- Joins a plastic handle to the wall of a cooking pot. Each pot has two, so 400,000 a year.
- Datum: the pot's outer wall, radius 103 mm, at the bracket's centre.
- Pot: two 5 mm rivets, 13 mm above and below centre, heads 8.7 mm across.
- Handle: its pocket is 16.6 wide, 41.6 high and 6.5 deep. From there a round recess, 12.8 mm across at the wall and 11.4 at its end, reaches 13 mm out.
- One M5 screw on the centre line holds the handle. Its tip stops 2.5 mm from the wall.
- Load: up to 50 N of lift on the handle, which pries about 110 N of pull into the screw.
- Hot wall, steam and washing-up water. The handle must not turn on its screw.

At 400,000 a year a die-casting pays, and one aluminium A380 piece gives both a curved seat and a deep thread. The plate is 16 by 41 mm and 3 mm thick at its middle, with its back curved to the pot's radius. Its long shape keys the handle against turning, with 0.3 mm of play all round.

A boss 13 mm high carries the M5 thread. With the screw's tip 2.5 mm from the wall, 10.5 mm of thread is engaged, over two diameters. The boss tapers from 11.8 to 10.8 mm so that it leaves the die, and a 0.7 mm fillet joins it to the plate.

The rivet holes are 5.2 mm and lie 26 mm apart, which leaves about 2.1 mm between each rivet head and the boss's fillet. The two rivets share the 110 N pull, about 55 N each.

The part in FreeCAD (millimetres):

```python
"""Bracket. The origin is on the pot's axis, level with its rim; X points out through the handle and Z up.
The brief's datum, on the pot's wall at the bracket's centre, lies at (103, 0, -53)."""

import math

import FreeCAD as App
import Part
from FreeCAD import Vector

pot_r = 103
bracket_z, bracket_w, bracket_h, bracket_t, boss_d, boss_h = -53, 16, 41, 3, 11, 13
rivet_hole = 5.2
rivet_pitch = 26
handle_screw = 5

X, Y, Z = Vector(1, 0, 0), Vector(0, 1, 0), Vector(0, 0, 1)


def bracket_plate():
    corner_r = 4
    depth = 1 + bracket_t
    inset = depth * math.tan(math.radians(3))
    centre = Vector(pot_r - 1, 0, bracket_z)
    w, h = bracket_w / 2, bracket_h / 2
    cy, cz = w - corner_r, h - corner_r  # corner axes

    def profile(*points):
        points = [centre + Vector(*p) for p in points]
        return Part.Face(Part.makePolygon(points + points[:1]))

    # Two crossed bars with drafted sides
    across = profile(
        (0, -w, -cz), (0, w, -cz), (depth, w - inset, -cz), (depth, inset - w, -cz)
    ).extrude(Z * (2 * cz))
    along = profile(
        (0, -cy, -h), (0, -cy, h), (depth, -cy, h - inset), (depth, -cy, inset - h)
    ).extrude(Y * (2 * cy))

    # Drafted round corners
    corner = profile(
        (0, cy, cz), (0, w, cz), (depth, w - inset, cz), (depth, cy, cz)
    ).revolve(centre + Vector(0, cy, cz), X, 90)
    corners = [corner, corner.mirror(centre, Y)]
    corners += [c.mirror(centre, Z) for c in corners]

    return across.multiFuse([along] + corners).removeSplitter()


def bracket_body():
    boss = Part.makeCone(
        boss_d / 2 + 0.4,
        boss_d / 2 - 0.1,
        boss_h,
        Vector(pot_r, 0, bracket_z),
        X,
    )
    # Turned so that the cylinder's seam lies away from the bracket
    pot = Part.makeCylinder(pot_r, 200, Vector(0, 0, -100)).rotated(Vector(), Z, 180)
    body = bracket_plate().fuse(boss).removeSplitter()
    foot = Vector(pot_r + bracket_t, 0, bracket_z)
    foot_edges = [
        e
        for e in body.Edges
        if isinstance(e.Curve, Part.Circle) and e.Curve.Center.distanceToPoint(foot) < 0.001
    ]
    return body.makeFillet(0.7, foot_edges).cut(pot)


holes = [
    Part.makeCylinder(d / 2, boss_h + 1, Vector(pot_r - 1, 0, bracket_z + z), X)
    for d, z in (
        (handle_screw, 0),  # M5
        (rivet_hole, -rivet_pitch / 2),
        (rivet_hole, rivet_pitch / 2),
    )
]

result = bracket_body().cut(holes).removeSplitter()
Part.show(result)
```
